A mower's engine drives its generator at equal speed through one belt. Both shafts take the same pulley.
- Belt: A section, 13 x 8 mm, 740 mm long on its pitch line, with shafts 229 mm apart
- Shafts: 25 mm with an 8 x 7 key
- Each pulley is clamped endwise against a shaft shoulder, 22 mm long between its faces
- 3,050 rpm; the generator gives 1,500 W at about 80 % efficiency
- Guard channel around the belt: 106 mm wide inside

It runs under a mowing deck, among damp clippings. We need 2,000 a year.

The belt length and the centres fix the working diameter: (740 − 2 × 229) / π = 90 mm. The rim stands 3.3 mm higher, so the outside is 96.6 mm and clears the guard by 4.7 mm on each side.

The generator takes 1,500 / 0.8 = 1,880 W, about 6 N m at 319 rad/s. That is only 470 N at the shaft's surface, so the key is lightly loaded.

The pulley is turned from C45 bar, with groove and bore in one chucking so that the belt runs true. The groove closes at 34° and is 13 mm deep, which leaves 5 mm under the belt so that it bears on its flanks. Rims of 4.5 mm remain on either side.

The keyway is broached right through, and one end of the bore has a lead-in. Zinc keeps the rust off, with the fitting faces masked.

The model, in FreeCAD:

```python
"""Pulley. For an A-section V-belt"""

import math
import FreeCAD as App
import Part
from FreeCAD import Vector

SHAFT_D = 25
KEY_W = 8
KEYWAY_TO = 15.8
PULLEY_D = 90
PULLEY_L = 22
BELT_W = 13
BELT_OVER = 3.3


def keyed_bore():
    """Bore and keyway for the 25 mm shafts; the key lies toward +x."""
    bore = Part.makeCylinder(SHAFT_D / 2, 2 * PULLEY_L, Vector(0, 0, -PULLEY_L))
    keyway = Part.makeBox(KEYWAY_TO, KEY_W, 2 * PULLEY_L, Vector(0, -KEY_W / 2, -PULLEY_L))
    return bore.fuse(keyway).removeSplitter()


def bore_mouth():
    """The lead-in of such a bore, under z = 0."""
    return Part.makeCone(SHAFT_D / 2 - 0.5, SHAFT_D / 2 + 0.5, 1, Vector(0, 0, -1))


GROOVE_DEPTH, BELT_FLANK = 13, 17  # ISO 4183: a groove of 34 degrees


def vee(depth):
    """The groove's section from the pulley's rim inward."""
    rim, narrow = PULLEY_D / 2 + BELT_OVER, BELT_W / 2 - depth * math.tan(math.radians(BELT_FLANK))
    return [(rim, -BELT_W / 2), (rim, BELT_W / 2), (rim - depth, narrow), (rim - depth, -narrow)]


corners = [Vector(x, 0, z) for x, z in vee(GROOVE_DEPTH)]
section = Part.Face(Part.makePolygon(corners + corners[:1]))
groove = section.revolve(Vector(0, 0, 0), Vector(0, 0, 1), 360)

pulley = Part.makeCylinder(PULLEY_D / 2 + BELT_OVER, PULLEY_L, Vector(0, 0, -PULLEY_L / 2))
pulley = pulley.cut(groove)
pulley = pulley.cut(keyed_bore())
pulley = pulley.cut(bore_mouth().translated(Vector(0, 0, PULLEY_L / 2)))

result = pulley.removeSplitter()
Part.show(result)
```
